Please design the cabin interior of a two-seat toy sports car: floor, seats, dashboard base and rear wall, seen through open doors. 100,000 a year.

Datum: on the chassis floor, midway between two upright pins 56 mm apart, 2.2 mm thick and 7.3 mm high.

- Cell box: 33 mm wide, 16 mm high with the leads on its top, ending 17.7 mm ahead.
- Floor ribs and lead clips: 2.5 mm high. Two leads come down the cell box's left side, up to 26 mm from the middle, and run rearward 21 mm left of it.
- Roof ribs press down at 50 mm height, 32.5 to 36 mm behind, close to the middle line.
- Dashboard cover: rests at 30.7 mm height; 2 mm studs 33 ahead, 13 to each side. Two ribs on it, 37 to 39 ahead, end 0.25 mm under the windscreen's foot.
- Steering column: 2 mm square stud, level, 20 left, 26.9 high, entering 27.8 ahead.
- Headrests: 2 mm pegs 18.8 behind, 36.2 high, 14 and 26 to each side.
- Trim strips: 2 mm studs 20 ahead, 19.2 high, 12 and 28 to each side.

Room: 45 mm ahead, 37 behind, 41 to each side, and 30 at the roof. At the front end it narrows to 34 to each side. Above 45 mm height the doors' hinge tray reaches 31.7 behind, and above 48 mm the solar panel's pocket begins 34.9 behind; the rear wall passes between them.

Floor, seats, dashboard base and rear wall can share one colour, so I mould them as a single ABS tub with walls of about 1.1 mm; the rear wall thickens to 2 mm at its foot.

- The underside is hollow. The floor's lower face is 3.6 mm up and passes over the ribs and clips. A raised ledge in front passes about 2 mm over the leads on the cell box, and its step down to the floor stands 0.6 mm behind the box.
- The seats are 28.4 mm wide and hollow from below, which keeps their walls between 1.1 and 2 mm, save in the fold between cushion and back. Beside the dish that fold is up to 3.2 mm thick and may show a sink mark; the hollow's edge under it must be rounded to a 3 mm radius before the mould is cut, which leaves about 2.2 mm. Their dishes carry shallow pleats, 0.45 mm high.
- Two bosses under the seats drop over the chassis pins and place the tub.
- The rear wall reaches 50 mm up, to just under the roof ribs, and in front the dashboard cover's ribs lie just under the windscreen's foot. The closed body thus holds the tub down at both ends, and it needs no screws.
- A notch 8 mm wide in the foot of the rear wall lets the leads through.
- Trim, headrests and dashboard cover have round 2.15 mm holes, which draw with the mould. The steering column's square hole is level, so it takes the one slide.

The model, in build123d:

```python
"""Cockpit. It stands on the chassis's floor, two pins place it, and the body holds it down.

The brief's datum lies at x = 86, y = 0, z = 11.3; ahead is -x, and the car's left is -y.
"""

import math
from build123d import *

DRAFT = 1
SLIP = 0.15
BOSS_D = 4.6
PEG = 2
SILL_Z = 10  # lower edge of body and chassis
TUB_WALL, TUB_FLOOR, TUB_HALF = 1.1, 16, 38
DASH_X, DASH_FACE, DASH_Z, LEDGE_X, LEDGE_Z = 48, 58.2, 42, 70, 30.5
BACK_X, BACK_TOP = (118.2, 120.2), (29.5, 61.3)
SEAT_Y, SEAT_WIDTH, SEAT_TOP = 20, 28.4, 47.5
SEAT = [(74.3, 14), (74.6, 27.8, 1.5), (96.5, 26, 2), (101.6, SEAT_TOP, 1), (108.3, SEAT_TOP, 1), (109, 14)]
SEAT_ROOM = [(75.4, 13), (75.7, 26), (98.3, 24.1), (102.5, SEAT_TOP - TUB_WALL), (107.2, SEAT_TOP - TUB_WALL), (107.9, 13)]
SEAT_DISH = [(73, 27.3), (97.3, 25.3, 2), (101.3, 48.5), (73, 50)]
CONSOLE, CONSOLE_KEYS = (69, 100, 25.5), (75, 79, 83)  # from x, to x, top; x of the keys
SEAT_PLEATS, CUSHION_PLEATS, PLEAT = (42, 35.5, 31.5), (77.5, 83.5, 89.5, 95.5), (8, 0.45)  # their z and x; half width and relief
COCKPIT_PINS, COCKPIT_PIN = [(86, -28), (86, 28)], (2.2, 18)  # on the chassis; diameter and top
HEADREST_X = 104.8
HEADREST_PEGS = 6
TRIM_X = 66
TRIM_PEGS = 8
DASH_PEG = (53, 13)
STEERING = (62.4, -SEAT_Y, 38.2)
FLOOR = 1.3
LEAD_Y = -21


def outline(points, inward=0):
    """A flat face through corners (u, v) or (u, v, radius)."""
    clockwise = sum(a[0] * b[1] - b[0] * a[1] for a, b in zip(points, points[1:] + points[:1])) < 0
    with BuildSketch() as sketch:
        Polygon(*(p[:2] for p in (points[::-1] if clockwise else points)), align=None)
        for u, v, radius in (p for p in points if len(p) == 3):
            fillet(sketch.vertices().sort_by_distance((u, v, 0))[0], radius)
        if inward:
            offset(amount=-inward, kind=Kind.INTERSECTION)
    return sketch.face()


def both(half, across=1):
    """A symmetric outline from its half; the coordinate numbered across changes its sign."""
    return half + [tuple(-c if k == across else c for k, c in enumerate(p)) for p in half[::-1] if p[across]]


def oblong(u0, u1, v0, v1, radius=0):
    return [(u, v, radius) if radius else (u, v) for u, v in ((u0, v0), (u1, v0), (u1, v1), (u0, v1))]


def prism(shape, plane, start, end, taper=0, inward=0):
    """An outline on the plane at start, drawn along its normal to end and narrowing by taper degrees."""
    face = shape if isinstance(shape, Face) else outline(shape, inward)
    with BuildPart() as solid:
        extrude(face, abs(end - start), dir=(0, 0, 1))
        if taper:
            draft(solid.faces().filter_by(Plane.XY, reverse=True), Plane.XY, taper)
    return plane.offset(start) * (solid.part if end > start else solid.part.mirror(Plane.XY))


def along_z(shape, start, end, taper=0, inward=0):
    return prism(shape, Plane.XY, start, end, taper, inward)


def along_y(shape, start=-60, end=60, taper=0, inward=0):
    return prism(shape, Plane.XZ, -start, -end, taper, inward)


def along_x(shape, start, end, taper=0, inward=0):
    return prism(shape, Plane.YZ, start, end, taper, inward)


def rod(start, end, d):
    way = Vector(end) - Vector(start)
    return Solid.make_cylinder(d / 2, way.length, Plane(start, z_dir=way))


def post(x, y, root, tip, d, taper=0.6):
    """An upright round boss or core pin, d across at its tip."""
    height = abs(tip - root)
    return Solid.make_cone(d / 2 + height * math.tan(math.radians(taper)), d / 2, height, Plane((x, y, root), z_dir=(0, 0, tip - root)))


def bore(x, y, z0, z1, d):
    return rod((x, y, z0), (x, y, z1), d)


def pair(solid):
    return [solid, solid.mirror(Plane.XZ)]


def tub_plan(inward=0, front=DASH_X):
    return along_z(both([(front, 33 - (DASH_X - front) * 0.4), (60, TUB_HALF), (BACK_X[1], TUB_HALF)]), SILL_Z + FLOOR - inward, 63, 0.6, inward)


def seat_plan(y, inward=0):
    return along_z(oblong(70, 112, y - SEAT_WIDTH / 2, y + SEAT_WIDTH / 2), 13, 50, DRAFT, inward)


def cockpit_room():
    """The hollow under dashboard, floor, console and seats, open to the front for the cell bay."""
    w, foot = TUB_WALL, SILL_Z + FLOOR
    seats = []
    for y in (-SEAT_Y, SEAT_Y):
        with BuildPart() as seat:
            add(along_y(SEAT_ROOM))
            add(seat_plan(y, w), mode=Mode.INTERSECT)
        seats.append(seat.part)
    with BuildPart() as room:
        add(along_y([(DASH_X - 5, 5), (DASH_X - 5, DASH_Z - w), (DASH_FACE - w, DASH_Z - w), (DASH_FACE - w + 0.2, LEDGE_Z - w),
                     (LEDGE_X - w - 0.3, LEDGE_Z - w), (LEDGE_X - w, TUB_FLOOR - w), (BACK_X[0], TUB_FLOOR - w), (BACK_X[0] + 0.2, 5)]))
        add(tub_plan(w, DASH_X - 4), mode=Mode.INTERSECT)
        add([*seats, along_z(oblong(CONSOLE[0] - 3, CONSOLE[1] - w, -3.1, 3.1), foot, CONSOLE[2] - w, DRAFT)])
        add(along_x(oblong(LEAD_Y - 4, LEAD_Y + 4, foot - 1, TUB_FLOOR - w), BACK_X[0] - 1, BACK_X[1] + 2))  # way for the cells' leads
        add([post(x, y, 26, foot + 0.7, BOSS_D) for x, y in COCKPIT_PINS], mode=Mode.SUBTRACT)
        add([solid for x, y in COCKPIT_PINS for solid in (post(x, y, foot, 24, COCKPIT_PIN[0]), post(x, y, foot + 0.6, foot + 1.2, COCKPIT_PIN[0], 40))])
    return room.part


def pleats(y):
    """The upholstery's panels in the dish of a seat."""
    (x0, z0), (x1, z1, _), (x2, z2) = SEAT_DISH[:3]
    half, relief = PLEAT
    panels = []
    for z in SEAT_PLEATS:
        x = x1 + (x2 - x1) * (z - z1) / (z2 - z1)
        corner = 1.6 if z == SEAT_PLEATS[0] else 0.5
        with BuildPart() as panel:
            add(along_y([(x - relief, z), (x + 0.3, z), (x - relief + 0.1, z - 5), (x - relief - 0.15, z - 5)]))
            add(along_x([(y + v, w) for v, w in both([(half, z - 5), (half - 0.2, z - corner), (half - 0.2 - corner, z)], 0)], x - 2, x + 2), mode=Mode.INTERSECT)
        panels.append(panel.part)
    cushion = Plane((x0, y, z0), x_dir=(x1 - x0, 0, z1 - z0), z_dir=(z0 - z1, 0, x1 - x0))
    return panels + [prism(oblong(a - x0 + 0.2, b - x0 - 0.2, -half, half, 0.8), cushion, -0.2, relief, 20) for a, b in zip(CUSHION_PLEATS, CUSHION_PLEATS[1:])]


def column_peg(y=0, z=0, grow=0):
    half = (PEG + grow) / 2
    return oblong(y - half, y + half, z - half, z + half)


foot = SILL_Z + FLOOR
with BuildPart() as back:
    add(along_y([(BACK_X[0], foot), (BACK_X[0] + 0.5, BACK_TOP[1]), (BACK_X[1] - 0.5, BACK_TOP[1]), (BACK_X[1] + 0.1, foot)]))
    add(along_x(both([(45, foot), (38.5, 46), BACK_TOP], 0), 110, 125), mode=Mode.INTERSECT)
seats = []
for y in (-SEAT_Y, SEAT_Y):
    with BuildPart() as dish:
        add(along_y(SEAT_DISH))
        add(along_z(oblong(68, 112, y - 10.5, y + 10.5), 52, 24, 3), mode=Mode.INTERSECT)
    with BuildPart() as seat:
        add(along_y(SEAT))
        add(seat_plan(y), mode=Mode.INTERSECT)
        add(dish.part, mode=Mode.SUBTRACT)
        add(pleats(y))
    seats.append(seat.part)
with BuildPart() as tub:
    add(along_y([(DASH_X - 1, foot), (DASH_X - 1, DASH_Z), (DASH_FACE, DASH_Z, 1), (DASH_FACE + 0.2, LEDGE_Z), (LEDGE_X - 0.3, LEDGE_Z, 1),
                 (LEDGE_X, TUB_FLOOR), (BACK_X[0] + 1, TUB_FLOOR), (BACK_X[0] + 1, foot)]))
    add(back.part)
    add(tub_plan(), mode=Mode.INTERSECT)
    add([*seats, along_z(oblong(*CONSOLE[:2], -4.5, 4.5, 1), TUB_FLOOR - 1, CONSOLE[2], DRAFT)])
    add([along_z(oblong(x - 1.2, x + 1.2, -2.5, 2.5, 0.5), CONSOLE[2], CONSOLE[2] + 0.5) for x in CONSOLE_KEYS])
    add(cockpit_room(), mode=Mode.SUBTRACT)
    for y in (-SEAT_Y, SEAT_Y):
        for side in (-1, 1):
            for x, reach, z in ((HEADREST_X, HEADREST_PEGS, SEAT_TOP), (TRIM_X, TRIM_PEGS, LEDGE_Z)):
                add(bore(x, y + side * reach, z - 2, z, PEG + SLIP), mode=Mode.SUBTRACT)
    add(pair(bore(*DASH_PEG, DASH_Z - 2, DASH_Z, PEG + SLIP)), mode=Mode.SUBTRACT)
    add(along_x(column_peg(*STEERING[1:], SLIP), DASH_FACE - 3, DASH_FACE + 1), mode=Mode.SUBTRACT)

result = tub.part
```
